A small camera has to look out over the equipment on a rover's electronics tray. Design its stand, 40 a year.

Datum is the tray's top, at the point below the camera's two threads; x runs to the rear. The camera's base is 116 mm above the tray. It has two M4 threads at x = 0, 12 to either side of the middle, and its body reaches from x = −25 to 41. With its lens it weighs 220 g, and its centre is 25 above its base.

On the tray a converter, 28 high, fills x = −37 to 25 below the camera. A computer begins at x = 69. Between them the tray is free and can take M4 threads where you need them. Jolts reach 5 g. Visitors can see the part through a window, so no glare please.

Only the 44 mm gap between converter and computer is free for a foot, while the camera sits above the converter. That gives a Z: a foot running rearward, an upright just behind the converter, and a shelf reaching forward over it. One piece of 1.9 mm 5052, 56 wide, does this with two bends.

The upright stands at x = 28, 3 mm clear of the converter. The foot is 26 long and ends 15 mm before the computer. Two 4.5 mm holes in the foot and two in the shelf take M4 screws.

A 5 g jolt puts 10.8 N on the camera, 141 mm up: 1.5 N·m, or 45 MPa at the foot's bend. Strength is ample, but the upright has no ribs and gives way at about 2 N/mm fore and aft. Whether the picture shakes has to be tested. Black powder coat keeps reflections off the window.

CAD program (FreeCAD, mm):

```python
"""Camera bracket. Drawn in the rover's coordinates: the brief's datum lies at x = -214, y = 0, z = 281.9, and x runs to the rear here too."""

import math

import FreeCAD as App
import Part
from FreeCAD import Vector

X = Vector(1, 0, 0)
Z = Vector(0, 0, 1)
BOTH = (-1, 1)
THIN = 1.21
LIGHT = 1.52
SKIN = 1.9
SHEET = 2.66
WEB = 3.42
BEND_R = {THIN: 1.5, LIGHT: 2, SKIN: 2, SHEET: 3, WEB: 4}
CLEAR = {3: 3.4, 4: 4.5, 5: 5.5, 6: 6.6, 8: 9}
PLATE_TOP = 260
MOUNT_H = 20
TRAY_Z = PLATE_TOP + MOUNT_H
TRAY_TOP = TRAY_Z + SKIN
CAMERA_X = -206
CAMERA_SEAT_Z = 398
CAMERA_BRACKET_W = 56


def grid(length, width, at=(0, 0)):
    """The corners of a rectangle of screws."""
    return sorted({(at[0] + a * length / 2, at[1] + b * width / 2) for a in BOTH for b in BOTH})


def rounded(points, radii):
    """The edges of a polyline whose inner corners are rounded with the radii."""
    edges = []
    start = points[0]
    for before, p, after, r in zip(points, points[1:], points[2:], radii):
        a = (p - before).normalize()
        b = (after - p).normalize()
        half = a.getAngle(b) / 2
        reach = r * math.tan(half)
        first = p - a * reach
        middle = p + (b - a).normalize() * (r / math.cos(half) - r)
        last = p + b * reach
        edges.append(Part.LineSegment(start, first).toShape())
        edges.append(Part.Arc(first, middle, last).toShape())
        start = last
    edges.append(Part.LineSegment(start, points[-1]).toShape())
    return edges


def folded(points, t, r=None):
    """The section of a sheet that is folded at the points; the metal lies to the left of their way."""
    r = r or BEND_R[t]
    near = [Vector(x, y, 0) for x, y in points]
    ways = [(b - a).normalize() for a, b in zip(near, near[1:])]
    lefts = [Z.cross(w) for w in ways]
    far = [near[0] + lefts[0] * t, *[p + (a + b) * (t / (1 + a.dot(b))) for p, a, b in zip(near[1:], lefts, lefts[1:])], near[-1] + lefts[-1] * t]
    outside = [a.cross(b).z > 0 for a, b in zip(ways, ways[1:])]
    edges = rounded(near, [r + t * o for o in outside])
    edges.append(Part.LineSegment(near[-1], far[-1]).toShape())
    edges += rounded(far[::-1], [r + t * (not o) for o in outside][::-1])
    edges.append(Part.LineSegment(far[0], near[0]).toShape())
    return Part.Face(Part.Wire(edges))


def pierce(shape, z, spots, d, depth=10):
    """Holes at the spots of a level face at z, reaching depth to both sides of it."""
    return shape.cut([Part.makeCylinder(d / 2, 2 * depth, Vector(x, y, z - depth)) for x, y in spots])


CAMERA_WEB = CAMERA_X + 20
CAMERA_FOOT_SCREWS = grid(0, CAMERA_BRACKET_W - 20, (CAMERA_WEB + 16, 0))
CAMERA_SCREWS = grid(0, 24, (CAMERA_X - 8, 0))


def make_camera_bracket():
    section = folded([(CAMERA_X - 24, CAMERA_SEAT_Z - SKIN), (CAMERA_WEB, CAMERA_SEAT_Z - SKIN), (CAMERA_WEB, TRAY_TOP), (CAMERA_WEB + 26, TRAY_TOP)], SKIN)
    section.Placement = App.Placement(Vector(0, CAMERA_BRACKET_W / 2, 0), App.Rotation(X, 90))
    stand = section.extrude(Vector(0, -CAMERA_BRACKET_W, 0))
    stand = pierce(stand, TRAY_TOP, CAMERA_FOOT_SCREWS, CLEAR[4])
    stand = pierce(stand, CAMERA_SEAT_Z, CAMERA_SCREWS, CLEAR[4])
    return stand


result = make_camera_bracket()
Part.show(result)
```
